When a grinder's oil pump stops, the table's return line must not run empty. A spring-loaded spool in that line keeps it shut until the oil reaches about 1 bar. It slides in a 16 mm bore that narrows to 13 mm at a step; the oil arrives through the 13 mm end. From the step toward the spring, an 11.8 mm cross passage to the tank is centred at 30 mm, an 8 mm drain for the spring's room at 75 mm, and the closed end of the cap at 142 mm. The spring is 14 mm outside and 11.2 mm inside. It pushes with 19 N when it is 82 mm long against the cap, with the valve shut. Flow is up to 7 l/min of clean mineral oil, and the valve moves at every start and stop. One goes into each of 60 machines a year.

Once lifted off the step, the spool offers the oil 201 mm², so the spring's 19 N yields at 0.95 bar.

Its body is 60 mm long and rests on the step. Oil enters a 9 mm bore in the nose and leaves through four 5 mm holes into a 12.5 mm neck. Shut, the neck ends 2.1 mm short of the cross passage, and that overlap seals. At full stroke 7.9 mm of the neck stands open. Seven l/min through the 9 mm bore is only 1.8 m/s.

An 8.5 mm stem guides the spring from inside and meets the cap after 10 mm of travel. Without it, the land would begin to cover the spring room's drain at 11 mm and trap oil there.

The spool is turned and cross-drilled in 16MnCr5, then case-hardened against wear and ground to 15.96 mm, which leaves 0.04 mm in the bore.

CAD program (build123d, mm):

```python
"""Foot spool. z = 0 is the shoulder that the spring bears on, and z runs toward the spring; the nose, which rests on the step, is at z = -60."""

from math import radians, tan
from build123d import *

RIGHT = (1, 0, 0)
FRONT = (0, 1, 0)
UP = (0, 0, 1)
DOWN = (0, 0, -1)
CUT = Mode.SUBTRACT
PLAY = 0.04
ROOT_R = 0.6
STACK_X = (-84, 100)
STACK_BORE = 16
STACK_SPOOL_X = (-140, -80)
STACK_STROKE = 10
CAP_DEPTH = 38
CROSSWAY_X = (-110, -30)
PIPE_GRIP = 10


def aim(point, way=UP, side=None):
    """A place whose z points along way and whose x points to side."""
    return Plane(point, x_dir=side or (FRONT if abs(way[0]) == 1 else RIGHT), z_dir=way).location


def around(middle, width):
    return middle - width / 2, middle + width / 2


ORIGIN = Location()
STACK_SPRING_L = STACK_SPOOL_X[0] + STACK_X[1] - STACK_X[0] + CAP_DEPTH


def chamfered(points):
    """Each corner (u, v, -chamfer) becomes two."""
    for before, p, after in zip([points[-1], *points], points, [*points[1:], points[0]]):
        if len(p) == 3 and p[2] < 0:
            yield from (tuple(Vector(p[:2]) - (Vector(q[:2]) - Vector(p[:2])).normalized() * p[2])[:2] for q in (before, after))
        else:
            yield p


def outline(points):
    """A sketch through corners (u, v), (u, v, radius) or (u, v, -chamfer)."""
    with BuildSketch(mode=Mode.PRIVATE) as sketch:
        Polygon(*[p[:2] for p in chamfered(points)], align=None)
        for u, v, r in (p for p in points if len(p) == 3 and p[2] > 0):
            fillet(sketch.vertices().sort_by_distance((u, v, 0))[0], r)
    return sketch.sketch


def rounds(d, axis, centres, span, mode=Mode.ADD):
    """Bosses or bores along an axis."""
    k, way = "XYZ".index(axis), {"X": RIGHT, "Y": FRONT, "Z": UP}[axis]
    add([Solid.make_cylinder(d / 2, abs(span[1] - span[0]), Plane(aim((*c[:k], min(span), *c[k:]), way))) for c in centres], mode=mode)


def turned(profile, mode=Mode.ADD):
    """A profile of (radius, z) revolved about z."""
    add(revolve(outline(profile).face().moved(Plane.XZ.location), Axis.Z, mode=Mode.PRIVATE).solid(), mode=mode)


def stepped(start, steps, bore=0, mode=Mode.ADD, edge=0, root=0):
    """A shaft or bore along z from start, as (diameter, where that step ends); edge chamfers its outer corners, or a step's own third size does; root rounds its inner ones."""
    sizes, profile, z = [0, *[step[0] for step in steps], 0], [], start
    for before, (d, end, *own), after in zip(sizes, steps, sizes[2:]):
        size = own[0] if own else edge
        profile += [(d / 2, at, -size if d - other > 2 * size else root * (other - d > 4 * root)) for at, other in ((z, before), (end, after))]
        z = end
    mouth = -edge if bore else 0
    turned([(bore / 2, start, mouth), *profile, (bore / 2, z, mouth)], mode)


def core_size(d, pitch):
    """The stock drill for a tap."""
    step = 0.05 if d - pitch <= 13 else 0.25
    return round(int(round((d - pitch) / step, 3)) * step, 2)


def drilled(steps, top=0):
    """The room of a hole below top, as (diameter, where that step ends); the last step ends in the drill's point."""
    profile, z = [(0, top)], top
    for d, end in steps:
        profile += [(d / 2, z), (d / 2, end)]
        z = end
    with BuildPart(mode=Mode.PRIVATE) as tool:
        turned([*profile, (0, z - d / 2 / tan(radians(59)))])
    return tool.part.solid()


def tap_steps(d, pitch, depth):
    return [(d, -depth), (core_size(d, pitch), -depth - 2 * pitch)]


def passages(datum, *rows):
    """Drillings, as (pipe thread at the mouth or None, diameter, depth, places)."""
    tools = [(drilled([(d, -depth)]) + drilled(tap_steps(*size[:2], PIPE_GRIP + 3)) if size else drilled([(d, -depth)]), places) for size, d, depth, places in rows]
    add([tool.solid().moved(datum.inverse() * place) for tool, places in tools for place in places], mode=CUT)


neck = CROSSWAY_X[0] + 13

land, length, z = STACK_BORE - PLAY, STACK_SPOOL_X[1] - STACK_SPOOL_X[0], STACK_SPOOL_X[0] - neck
with BuildPart() as piece:
    stepped(-length, [(land, 2 - length, 0.5), (land, z - 5), (12.5, z + 5), (land, 0), (8.5, STACK_SPRING_L - STACK_STROKE, 1)], root=ROOT_R)
    passages(ORIGIN, (None, 9, length + z + 4, [aim((0, 0, -length), DOWN)]))
    for axis in "XY":
        rounds(5, axis, [(0, z)], around(0, STACK_BORE), CUT)

result = piece.part
```
